Between a robot's elbow and its wrist, two cast necks face each other with their mouths 528 mm apart, and this part joins them. Each neck is 94 mm across at the mouth and has an 84 mm bore 16 mm deep. Set 8 mm inside each mouth are eight countersunk M4 holes, evenly spaced, and one 4 mm dowel hole midway between two of them; the dowels of both ends lie in one line. Five loose leads run through the middle. At the elbow end it must take 204 Nm of bending, and every gram loads the joints behind it. The yearly need is 40.

Stiffness for its weight settles this part, so it is a little wider than the necks' bores: a drawn 6061 tube, 86 mm outside with a 5 mm wall. It weighs about 1.9 kg. Under 204 Nm along its whole length it would bend by 1.6 mrad; a 60 mm tube with the same wall would bend three times as much.

It is 560 mm long, 528 plus two depths of 16. Both ends are turned to 83.93 mm for 16.5 mm, so they enter the necks and reach the bottom with the step still 0.5 mm outside.

Eight M4 threads and a pressed dowel sit in the 4 mm wall left at each seat. The 0.07 mm of play is filled with epoxy, which carries the bending at 204,000 / (π x 42² x 16) = 2.3 N/mm². The tube itself sees about 13 N/mm² at the seat, with the screw holes taken off.

The part in CadQuery (millimetres):

```python
"""Forearm tube."""

import cadquery as cq

LEAD_IN = 0.5
PILOT_PLAY = 0.07
FOREARM = 670
SOCKET_DEPTH = 16
SCREW_SETBACK = 8
FOREARM_D, FOREARM_WALL = 86, 5

# A bore that takes the next link's spigot, with countersunk radial screws and a radial dowel of the same size.
SOCKET_BORE, SPIGOT_WALL = 84, 7
SOCKET_SCREW, SOCKET_SCREWS = 4, 8

SMALL_TO_MOUTH, ELBOW_TO_MOUTH = 64, 78  # from the barrel's axis to the neck's mouth
FOREARM_TUBE_L = FOREARM - ELBOW_TO_MOUTH - SMALL_TO_MOUTH + 2 * SOCKET_DEPTH


def both_ends(end, length):
    """A tube's section from that of its lower end, which runs from the bore to the outside."""
    return end + [(d, length - z) for d, z in reversed(end)]


def spigot_threads(tube, z):
    """The screws' threads, and the hole that the dowel is pressed into."""
    depth = SPIGOT_WALL + 1
    hole = (
        cq.Workplane("YZ", origin=(SOCKET_BORE / 2 - depth, 0, z))
        .circle(SOCKET_SCREW / 2)
        .extrude(depth)
    )
    angles = [0] + [(k + 0.5) * 360 / SOCKET_SCREWS for k in range(SOCKET_SCREWS)]
    for angle in angles:
        tube = tube.cut(hole.rotate((0, 0, 0), (0, 0, 1), angle))
    return tube


FOREARM_SEAT = SOCKET_BORE - PILOT_PLAY
FOREARM_SECTION = both_ends([(FOREARM_D - 2 * FOREARM_WALL, 0), (FOREARM_SEAT - 2 * LEAD_IN, 0), (FOREARM_SEAT, LEAD_IN),
                             (FOREARM_SEAT, SOCKET_DEPTH + 0.5), (FOREARM_D, SOCKET_DEPTH + 0.5)], FOREARM_TUBE_L)
FOREARM_SCREW_Z = (SOCKET_DEPTH - SCREW_SETBACK, FOREARM_TUBE_L - SOCKET_DEPTH + SCREW_SETBACK)


def make_forearm_tube():
    tube = (
        cq.Workplane("XZ")
        .polyline([(d / 2, z) for d, z in FOREARM_SECTION])
        .close()
        .revolve(360, (0, 0, 0), (0, 1, 0))
    )
    for z in FOREARM_SCREW_Z:
        tube = spigot_threads(tube, z)
    return tube


result = make_forearm_tube()
```
